The part is the upright spindle between a model boat's rudder blade and its steering arms. Heights are from the lower face of the lower bearing, up positive.

Bearings of 4.0 mm bore guide it from 0 to 9 and from 34.5 to 43.5. Above them sit two arms on collars of 4 mm bore, at 53.5 to 58.5 and 64.6 to 69.6. Each is locked by an M2.5 screw from aft, at 56 and 67.1. The blade hangs from −0.5 to −49.5 and is drawn on by an M2 screw from port at −13.5.

Hard over, the water pushes the blade sideways with 29 N at −25 and twists it with 0.13 N·m. For service the propeller shaft is pulled out underneath, its upper side reaching −20.8. It works in fresh water and drops in from above. Blade and arms must not slip round. 50 a year.

Bending governs. At the lower bearing, 29 N × 25 mm = 725 N·mm on a section of 6.0 mm³ gives 121 MPa. Cold-drawn 303 stainless bar stands that well. It is turned at the ends and ground to 3.94 mm for easy running in the bearings.

It reaches from −19.5 to 69.5, 89 mm in all: flush with the upper collar, and 1.3 mm clear of the withdrawn shaft.

Two milled flats, each 1.5 mm from the axis, stop things turning. The upper one, 18 mm long, faces aft under both collar screws and stays clear of the bearing. The lower one, 12 mm long, faces port and keys the blade.

The M2 thread crosses the lower flat; in a 3 mm stock it would leave only 0.5 mm of metal on each side. The blade's couple puts roughly 37 N × 6 mm on the 1.6 mm³ left beside that hole, about 140 MPa, still safe.

The part in CadQuery (millimetres):

```python
"""Rudder stock, upright, x forward and y to port.

The solid's z = 0 is its lower end, 19.5 below the lower bearing's lower face.
STOCK_FROM, STOCK_TO and BLADE_SCREW_Z are heights over the blade's lower tip, 49.5 below that face.
"""

import cadquery as cq

STOCK_D = 4
STOCK_PLAY = 0.06
STOCK_FLAT = 1.5
STOCK_FROM = 30
STOCK_TO = 119
STOCK_FOOT_FLAT_L, STOCK_HEAD_FLAT_L = 12, 18  # the stock is cold-drawn bar
BLADE_SCREW_D = 2
BLADE_SCREW_Z = 36

run, length = STOCK_D - STOCK_PLAY, STOCK_TO - STOCK_FROM

head_flat = (
    cq.Workplane("XY")
    .box(STOCK_D, STOCK_D, STOCK_HEAD_FLAT_L, centered=(False, True, False))
    .translate((-STOCK_FLAT - STOCK_D, 0, length - STOCK_HEAD_FLAT_L))
)
foot_flat = (
    cq.Workplane("XY")
    .box(STOCK_D, STOCK_D, STOCK_FOOT_FLAT_L, centered=(True, False, False))
    .translate((0, STOCK_FLAT, 0))
)
blade_screw = (
    cq.Workplane("XZ", origin=(0, 0, BLADE_SCREW_Z - STOCK_FROM))
    .circle(BLADE_SCREW_D / 2)
    .extrude(STOCK_D, both=True)
)

stock = (
    cq.Workplane("XY")
    .circle(run / 2)
    .extrude(length)
    .edges("%CIRCLE")
    .chamfer(0.3)
    .cut(head_flat)
    .cut(foot_flat)
    .cut(blade_screw)
)

result = stock
```
